A 50 g toy quadcopter needs a guard that keeps flat walls and ceilings off its propellers. Heights are from the body's datum, 1.8 mm above the floor.

The propellers are 57 mm across, centred at x, y = ±34.5 mm; blades turn at z = 31.2 and hubs end at 35.4. The guard holds on four round cups under the motors, 9.2 mm across at z = 6.5 and 9.4 at z = 12.5. Each has a lug on its outer side with its top at z = 6.5, and two slots 2.4 mm wide, ending at z = 12, at right angles to the arm. The motor can inside has a radius of 3.5 mm. A web joins each cup to its arm on the inner side. Above each cup the body widens into a pod about 12 mm across, which starts at z = 12.7 and reaches 10.8 mm outward from the motor's axis; the guard must pass it on the way down and stay clear of it.

The guard goes on after the body is closed, before the propellers. Stay within 155 x 155 mm and below z = 50. It meets the floor in 1 m drops, about 0.5 J. We need 200,000 a year, as light as possible.

Mass rules out closed walls, so this is a frame of thin rods in one PA6 moulding. PA6 can be sprung over the finished body and bends in a fall where a stiffer plastic would crack.

Four 1.5 mm hoops lie at z = 33 and reach 69.7 mm from the middle, against 63 mm for the blade tips. Straight links join them. An arch rises to z = 43.8, high enough that a ceiling resting on arch and hoops clears the hubs by 2.5 mm.

Eight struts lead down to four collars, 0.8 mm thick. Each collar wraps 212 degrees, open toward the web, and slides on from outside. It rests on the lug, and two ramped barbs reach about 0.55 mm into the slots, clear of the motor. They end 0.25 mm below the slots' tops, so the cage can't lift off.

The rods will give in a hard knock; drop tests must show how far.

The part in CadQuery (millimetres):

```python
"""Cage."""

import math
import cadquery as cq

ROTOR_XY = 34.5
DRAFT = 0.8
CUP_D = 9.4
SLOT_W, SLOT_TOP = 2.4, 12
RING_Z, POST_OUT, POST_SIDE = 33, 66, 21.3
HOOP_R = 34.7  # from a motor to the middle of its hoop
HOOP_D, ARCH_D, LINK, STRUT = 1.5, 1.6, (1.9, 1.6), (1.5, 1.8)
POST, KNEE_Z = (2.4, 2.1), 29.4
WEB = ((1.8, 1.8), (2.8, 1.7))  # reach and width at the ring and at the arch
ARCH_Z, ARCH_END_X, ARCH_END_Z, FORK_X = 43, POST_OUT - 0.3, 35.8, 13
COLLAR_D, COLLAR_T, COLLAR_Z, COLLAR_WRAP = CUP_D + 0.1, 0.8, (6.5, 12.5), 212
STRUT_ANGLE, STRUT_Z = 68, 11.6  # where the struts meet the collar
BARB = 0.5


def tan(degrees):
    return math.tan(math.radians(degrees))


def pod(part):
    return part.rotate((0, 0, 0), (0, 0, 1), 45).translate((ROTOR_XY, ROTOR_XY, 0))


def pillar(d, z0, z1):
    """A round pillar, d across at z0, that widens toward z1."""
    wide = d / 2 + (z1 - z0) * tan(DRAFT)
    return cq.Workplane(obj=cq.Solid.makeCone(d / 2, wide, z1 - z0, cq.Vector(0, 0, z0)))


def arch_z(x):
    radius = (POST_OUT**2 + (ARCH_Z - ARCH_END_Z) ** 2) / (2 * (ARCH_Z - ARCH_END_Z))
    return ARCH_Z - radius + math.sqrt(radius**2 - x * x)


def arch_y(x):
    radius = ((POST_OUT - FORK_X) ** 2 + POST_SIDE**2) / (2 * POST_SIDE)
    return radius - math.sqrt(radius**2 - max(abs(x) - FORK_X, 0) ** 2)


def hoop_line():
    tip = ROTOR_XY + HOOP_R / math.sqrt(2)
    return cq.Edge.makeThreePointArc(
        cq.Vector(POST_OUT, POST_SIDE, RING_Z),
        cq.Vector(tip, tip, RING_Z),
        cq.Vector(POST_SIDE, POST_OUT, RING_Z),
    )


def strut_ends(side):
    """From the collar up to the knee of a post, on the front left pod: side -1 toward the nose, 1 toward the flank."""
    r, angle = COLLAR_D / 2 + 0.1, math.radians(45 + side * STRUT_ANGLE)
    foot = cq.Vector(ROTOR_XY + r * math.cos(angle), ROTOR_XY + r * math.sin(angle), STRUT_Z)
    knee = (POST_SIDE, POST_OUT, KNEE_Z) if side > 0 else (POST_OUT, POST_SIDE, KNEE_Z)
    return foot, cq.Vector(*knee)


def collar_bore():
    return pillar(COLLAR_D - 0.16, COLLAR_Z[0] - 0.5, COLLAR_Z[1] + 2)


def make_collar():
    wrap = math.radians(COLLAR_WRAP / 2)
    x, y = 12 * math.cos(wrap), 12 * math.sin(wrap)
    sector = cq.Workplane("XY").polyline([(0, 0), (x, -y), (12, -12), (12, 12), (x, y)]).close().extrude(20)
    return pillar(COLLAR_D + 2 * COLLAR_T - 0.15, *COLLAR_Z).intersect(sector)


def make_barbs():
    r, catch = COLLAR_D / 2, SLOT_W / 2 - 0.1
    return (
        cq.Workplane("XY", origin=(0, 0, COLLAR_Z[0]))
        .polyline([(catch, r + 0.2), (-0.9, r + 0.2), (-0.9, r - 0.2), (0.3, r - 0.2 - BARB), (catch, r - 0.2 - BARB)])
        .close()
        .extrude(SLOT_TOP - 0.25 - COLLAR_Z[0], taper=DRAFT)
        .mirror("XZ", union=True)
    )


def make_post(side, knee, top):
    waist = (
        cq.Workplane("XY", origin=(knee.x, knee.y, RING_Z))
        .transformed(rotate=(0, 0, 45 + side * 10))
        .center(-0.1, 0)
    )
    upper = waist.slot2D(*POST).extrude(top - RING_Z, taper=DRAFT)
    lower = waist.slot2D(*POST).extrude(KNEE_Z - 1.2 - RING_Z, taper=DRAFT)
    return upper.union(lower).edges("<Z or >Z").fillet(0.85)


def make_web():
    """The web under the arch's end."""
    return (
        cq.Workplane("XY", origin=(ARCH_END_X, arch_y(ARCH_END_X), RING_Z))
        .transformed(rotate=(0, 0, 43.5 - 180))
        .rect(*WEB[0], centered=(False, True))
        .workplane(offset=ARCH_END_Z + 0.3 - RING_Z)
        .rect(*WEB[1], centered=(False, True))
        .loft()
    )


def make_arch():
    """A quarter of the arch."""
    line = cq.Workplane("XY").spline(
        [(x, arch_y(x), arch_z(x)) for x in (i * ARCH_END_X / 16 for i in range(17))],
        tangents=[(1, 0, 0), (1, 0.98, -0.22)],
    )
    return (
        cq.Workplane(cq.Plane((0, 0, ARCH_Z), (0, -1, 0), (1, 0, 0)))
        .circle(ARCH_D / 2)
        .sweep(line)
        .intersect(cq.Workplane("XY").box(200, 200, 200, centered=(True, False, True)))
    )


def make_cage():
    hoop = hoop_line()
    corner = (
        cq.Workplane(cq.Plane(hoop.startPoint(), (0, 0, 1), hoop.tangentAt(0)))
        .circle(HOOP_D / 2)
        .sweep(cq.Workplane(obj=hoop))
    )
    for side, plane, top in ((-1, "XZ", ARCH_END_Z + 1.15), (1, "YZ", RING_Z + 1.1)):
        foot, knee = strut_ends(side)
        rise = knee - foot
        # half a link
        link = cq.Workplane(plane).center(POST_OUT, RING_Z).slot2D(*LINK).extrude(side * POST_SIDE)
        strut = (
            cq.Workplane(cq.Plane(foot, rise.cross(cq.Vector(0, 0, 1)), rise))
            .ellipse(STRUT[0] / 2, STRUT[1] / 2)
            .extrude(rise.Length - 0.2)
        )
        corner = corner.union(link).union(strut).union(make_post(side, knee, top))
    corner = (
        corner.union(make_web())
        .union(pod(make_collar()))
        .cut(pod(collar_bore()))
        .union(pod(make_barbs()))
        .union(make_arch())
    )
    return corner.mirror("XZ", union=True).mirror("YZ", union=True)


result = make_cage()
```
